We need 100,000 covers a year that close the gear room of a small steering servo against splashes, hold its shafts' upper ends and fix it in a car; heights run from the servo's base, X from its middle. At 17.3 mm the cover meets a 38×16 mm case with a 35.74×13.74 mm spigot and presses a 0.5 mm wide gasket in a groove round it, held by 1.4 mm screws that reach 23.4 mm at X ±17.25, Y ±6.25; 1.2 mm pins at X −10.65 and −3 end at 30.3 mm, with gears up to 13.2 mm across turning below 25.3 mm and, from there up to 29 mm, only a 12.3 mm wheel at X −3, its top dished 0.8 mm deep and 4.4 mm across, and a 4.6 mm pinion at X −10.65, and the 5.92 mm output shaft at X 6.5 runs in a pressed bush, 8.42 mm across and 2 mm long with its foot at 28 mm and cut away round that wheel up to 29.4 mm, under a 6×0.8 mm O-ring, with a horn from 31.7 mm up. Four 3 mm car screws on 46.4×8.4 mm hold it at a face 21 mm up, and a 2 mm wide tab on the shaft, reaching 5.5 mm out and up to 27.85 mm, must stop at ±90° from +X against 0.34 N·m.

One moulding in PA6-GF30 does it all, with side walls of 1.1 mm. The core forms the gear room, the pins' seats and the bush's seat together, so the three axes keep their distances.

The O-ring's groove, 7.2 mm across, lies above the bush's seat and opens downward, so it needs no slide. The bush closes it, and a 0.5 mm lip at the top of the boss holds the ring in. The pins' seats are blind, which gives water no way in, and 1.21 mm wide, so the cover slips on.

Two ribs, 2.4 mm thick and joined to roof and side walls, stop the tab. Each meets it over 1.0×2.15 mm at about 4.9 mm from the axis: 0.34 N·m makes 69 N, or 32 MPa.

The ears are 2.5 mm thick. Their 4.4 mm eyes leave 0.7 mm each way round the car's screws. The mould parts under the ears.

The part in CadQuery (millimetres):

```python
"""Top cover."""

import math
import cadquery as cq

LENGTH, WIDTH, CORNER_R = 38, 16, 1
DRAFT = 0.5
UPPER_SEAM = 17.3
SHOULDER_Z, RIDGE_Z, RIDGE_X, EDGE_R = 27.3, 30.3, 10.6, 0.3
RIDGE_DROP = 0.9  # the ridge ends in a step at the motor's end
TOP_Z, PLATFORM_W, PLATFORM_X, PLATFORM_RAMP, PLATFORM_R = 31, 14.2, 14.6, 55, 0.25
BOSS_D, BOSS_Z = 13.2, 31.5
PAD_XS, PAD_Z, RECESS_Z, DIMPLE_D, DIMPLE = (-13.2, -3.2), 31.3, 31.1, 1.8, 0.3
LABEL_X = -8.2
LABEL_L = 7.8
LABEL_W = 12.8
LABEL_R = 0.7
LABEL_GAP = 0.15
EAR_Z, EAR_T, EAR_SPAN, EAR_R = 21, 2.5, 52, 0.6
EYE_X, EYE_Y, EYE_D, EYE_MOUTH = 23.2, 4.2, 4.4, 3.3
WALL, SIDE, RIB, LEAD_IN, FINE_LEAD = 1, 1.1, 0.9, 0.3, 0.15  # SIDE: the upright walls
ROOM_L, ROOM_W, ROOF_Z, VAULT_W = LENGTH - 2 * SIDE, WIDTH - 2 * SIDE, 29.9, 12.7  # inside the walls
DECK_Z = 17.8
SCREW_X = 17.25
SCREW_Y = 6.25
POST_R = 1.9
PILOT_D = 1.2
PILOT_END = 26
OUTPUT_X, OUTPUT_CENTRES, PIN_CENTRES = 6.5, 9.5, 7.65
MIDDLE_X = OUTPUT_X - OUTPUT_CENTRES
MOTOR_X = MIDDLE_X - PIN_CENTRES
END_PLAY, PASSING = 0.2, 0.4  # above each gear, which is drawn resting; between faces of gears that pass each other
PIN_TOP = 30.3
SLIP_SEAT_D = 1.21
PIN_BOSS_D = 3
OUTER_BOSS_D = 2.5
SEAT_LEAD = 0.25
NEST_DEPTH = 0.2
GEAR1_HUB_H, GEAR1_W, GEAR2_W, GEAR3_W, LAST_MESH_W = 0.4, 1, 1.8, 3.3, 3.7  # face widths
GEAR1_Z = DECK_Z - NEST_DEPTH
GEAR2_Z = GEAR1_Z + GEAR1_HUB_H + GEAR1_W + PASSING
GEAR3_Z = GEAR2_Z + GEAR2_W + PASSING
GEAR3_WHEEL_Z = GEAR3_Z + LAST_MESH_W + PASSING
GEARS_TOP = GEAR3_WHEEL_Z + GEAR3_W
GEAR3_DISH = 0.8
GEAR3_ROOM_D = 13
SCAR_H = 0.5
SCAR_W = 1.6
OUTPUT_TOP = GEAR3_Z + LAST_MESH_W
BUSH_Z = 28
BUSH_L = 2
BUSH_SEAT_D = 8.4
BUSH_FLAT = 3.9
RELIEF_Z = GEARS_TOP + PASSING  # the bush and its boss give way to gear 3 up to here
TAB_W = 2
STOP_Z, STOP_T = OUTPUT_TOP + PASSING, 2.4  # thick enough for the stalled motor
GLAND_D = 7.2
GLAND_L = 1
SHAFT_HOLE = 6.1
GLAND_Z = BUSH_Z + BUSH_L
UPPER_SEATS = [(x, GEARS_TOP - dish + END_PLAY, PIN_TOP + 0.1) for x, dish in ((MIDDLE_X, GEAR3_DISH), (MOTOR_X, 0))]
SCREWS = [(sx * SCREW_X, sy * SCREW_Y) for sx in (1, -1) for sy in (1, -1)]


def level(z, x=0):
    return cq.Workplane("XY", origin=(x, 0, z))


def rounded(length, width, radius):
    return cq.Sketch().rect(length, width).vertices().fillet(radius)


def drafted(sketch, z, amount, angle=DRAFT):
    """The sketch drawn out along Z; it narrows on its way, or widens if the angle is negative."""
    return level(z).placeSketch(sketch).extrude(amount, taper=angle)


def across(profile, half):
    """A side view drawn out to both sides of the middle."""
    return cq.Workplane("XZ", origin=(0, half, 0)).polyline(profile).close().extrude(2 * half)


def room_block(inset=0):
    """A block that narrows upwards, and whose corners give way to the four screws."""
    height, radius = TOP_Z - UPPER_SEAM, POST_R + inset
    block = level(UPPER_SEAM).rect(ROOM_L - 2 * inset, ROOM_W - 2 * inset).extrude(height, taper=DRAFT)
    corner = drafted(rounded(4 * radius, 4 * radius, radius), UPPER_SEAM, height, -DRAFT)
    for sx in (1, -1):
        for sy in (1, -1):
            block = block.cut(corner.translate((sx * (SCREW_X + radius), sy * (SCREW_Y + radius), 0)))
    return block


def roof_profile(inset=0):
    """Side view of the top: shoulders, slopes and ridge. The step at the ridge's end shows outside only."""
    end, top, foot = LENGTH / 2 + 1, RIDGE_Z - inset, (RIDGE_X + ramp_run(RIDGE_DROP), RIDGE_Z - RIDGE_DROP)

    def slope(x, z):
        """Where the slope from the shoulder through that point begins, and where it would meet the ridge."""
        pitch = (z - SHOULDER_Z) / (LENGTH / 2 - x)
        eaves = SHOULDER_Z - pitch * (end - LENGTH / 2) - inset * math.hypot(1, pitch)
        return (end, eaves), (end - (top - eaves) / pitch, top)

    eaves, ridge = slope(*foot)
    motor_end = [ridge, eaves] if inset else [(RIDGE_X, top), foot, eaves]
    return [(-end, 0), (end, 0), *slope(RIDGE_X, RIDGE_Z), *[(-x, z) for x, z in motor_end]]


def ramp_run(rise):
    return rise / math.tan(math.radians(PLATFORM_RAMP))


def platform_profile(top, half, foot):
    """Side view of the raised platform, with a ramp at each end."""
    run = ramp_run(top - foot)
    return [(-half - run, foot), (half + run, foot), (half, top), (-half, top)]


def bore(x, d, z0, z1, mouths=(), lead=LEAD_IN):
    """A hole along Z, with a lead-in at each of its ends that is named in mouths."""
    r = d / 2
    low = [(r + lead, z0), (r, z0 + lead)] if z0 in mouths else [(r, z0)]
    high = [(r, z1 - lead), (r + lead, z1)] if z1 in mouths else [(r, z1)]
    profile = cq.Workplane("XZ").polyline([(0, z0), *low, *high, (0, z1)]).close()
    return profile.revolve(360, (0, 0, 0), (0, 1, 0)).translate((x, 0, 0))


def gear_room():
    """The hollow of the top cover."""
    room = room_block().intersect(across(roof_profile(WALL), WIDTH))
    room = room.edges().filter(lambda e: e.BoundingBox().zmin > EAR_Z).fillet(EDGE_R)
    # The vault under the platform
    vault = across(platform_profile(ROOF_Z, PLATFORM_X - 0.7 * WALL, EAR_Z), VAULT_W / 2)
    vault = vault.edges("not <Z").fillet(EDGE_R).intersect(room_block(EDGE_R))
    return room.union(vault)


def bush_seat():
    """The bush's outside, with the flat that clocks it and a fine lead-in."""
    flat = [
        (-BUSH_SEAT_D, BUSH_Z),
        (BUSH_FLAT + FINE_LEAD, BUSH_Z),
        (BUSH_FLAT, BUSH_Z + FINE_LEAD),
        (BUSH_FLAT, GLAND_Z),
        (-BUSH_SEAT_D, GLAND_Z),
    ]
    seat = bore(0, BUSH_SEAT_D, BUSH_Z, GLAND_Z, [BUSH_Z], lead=FINE_LEAD)
    return seat.intersect(across(flat, BUSH_SEAT_D)).translate((OUTPUT_X, 0, 0))


# Walls and sloping roof
case_outline = rounded(LENGTH, WIDTH, CORNER_R)
cover = drafted(case_outline, EAR_Z, TOP_Z - EAR_Z).intersect(across(roof_profile(), WIDTH))
cover = (
    cover.edges()
    .filter(lambda e: e.BoundingBox().zmin > SHOULDER_Z - 0.1)
    .filter(lambda e: abs(e.Center().y) > 1 or abs(e.Center().x) > PLATFORM_X)
    .fillet(EDGE_R)
)
cover = cover.union(drafted(case_outline, EAR_Z, UPPER_SEAM - EAR_Z))

# Platform, label pad and shaft boss
pad = [(PAD_XS[0], TOP_Z), (PAD_XS[1], TOP_Z), (PAD_XS[1], PAD_Z), (PAD_XS[0], PAD_Z)]
platform = across(platform_profile(TOP_Z, PLATFORM_X, SHOULDER_Z), PLATFORM_W / 2).union(across(pad, PLATFORM_W / 2))
platform = (
    platform.edges("not <Z")
    .filter(lambda e: all(abs(e.Center().x - x) > 0.01 for x in PAD_XS))
    .fillet(PLATFORM_R)
)
cover = cover.union(platform)
label = rounded(LABEL_L + 2 * LABEL_GAP, LABEL_W + 2 * LABEL_GAP, LABEL_R + LABEL_GAP)
cover = cover.cut(level(RECESS_Z, LABEL_X).placeSketch(label).extrude(PAD_Z - RECESS_Z))
dimple = cq.Solid.makeCone(DIMPLE_D / 2 - DIMPLE, DIMPLE_D / 2, DIMPLE, cq.Vector(LABEL_X, 0, RECESS_Z - DIMPLE))
cover = cover.cut(cq.Workplane(obj=dimple))
cover = cover.union(level(TOP_Z, OUTPUT_X).circle(BOSS_D / 2).extrude(BOSS_Z - TOP_Z))
cover = cover.edges(">Z").fillet(EDGE_R)

# Forked ears
cover = cover.union(drafted(rounded(EAR_SPAN, WIDTH, EAR_R), EAR_Z, EAR_T))
cover = cover.cut(level(EAR_Z).rarray(2 * EYE_X, 2 * EYE_Y, 2, 2).circle(EYE_D / 2).extrude(EAR_T))
cover = cover.cut(
    level(EAR_Z).rarray(EAR_SPAN, 2 * EYE_Y, 2, 2).rect(EAR_SPAN - 2 * EYE_X, EYE_MOUTH).extrude(EAR_T)
)
cover = (
    cover.edges()
    .filter(lambda e: abs(e.Center().x) > EAR_SPAN / 2 - 0.1 and abs(e.Center().y) < EYE_Y + EYE_D / 2)
    .filter(lambda e: e.BoundingBox().zlen > EAR_T - 0.1)
    .fillet(EDGE_R)
)
cover = cover.cut(gear_room())

# Stops for the output gear's tab
cover = cover.union(
    level(STOP_Z, OUTPUT_X - TAB_W / 2 - STOP_T / 2).rect(STOP_T, WIDTH - WALL).extrude(ROOF_Z - STOP_Z)
)

# Boss with the bush's seat, the seal's gland and the shaft's hole; it gives way to gear 3
cover = (
    cover.union(level(BUSH_Z, OUTPUT_X).circle(BUSH_SEAT_D / 2 + RIB).extrude(ROOF_Z - BUSH_Z))
    .cut(bore(MIDDLE_X, GEAR3_ROOM_D, STOP_Z, RELIEF_Z))
    .cut(bore(OUTPUT_X, BUSH_SEAT_D + 2 * LEAD_IN, STOP_Z, BUSH_Z))
    .cut(bush_seat())
    .cut(bore(OUTPUT_X, GLAND_D, GLAND_Z, GLAND_Z + GLAND_L, [GLAND_Z], lead=0.1))
    .cut(bore(OUTPUT_X, SHAFT_HOLE, GLAND_Z + GLAND_L, BOSS_Z))
)

# A slot in the seat's flat clears the bush's gate scar
cover = cover.cut(level(BUSH_Z, OUTPUT_X + BUSH_FLAT).rect(2 * SCAR_H, SCAR_W).extrude(BUSH_L))

# Blind seats for the gear pins' upper ends
for (x, mouth, floor), boss_d in zip(UPPER_SEATS, (PIN_BOSS_D, OUTER_BOSS_D)):
    cover = cover.union(level(mouth, x).circle(boss_d / 2).extrude(ROOF_Z - mouth))
    cover = cover.cut(bore(x, SLIP_SEAT_D, mouth, floor, [mouth], lead=SEAT_LEAD))

# Pilots for the case screws
for x, y in SCREWS:
    cover = cover.cut(bore(x, PILOT_D, UPPER_SEAM, PILOT_END, [UPPER_SEAM]).translate((0, y, 0)))

result = cover
```
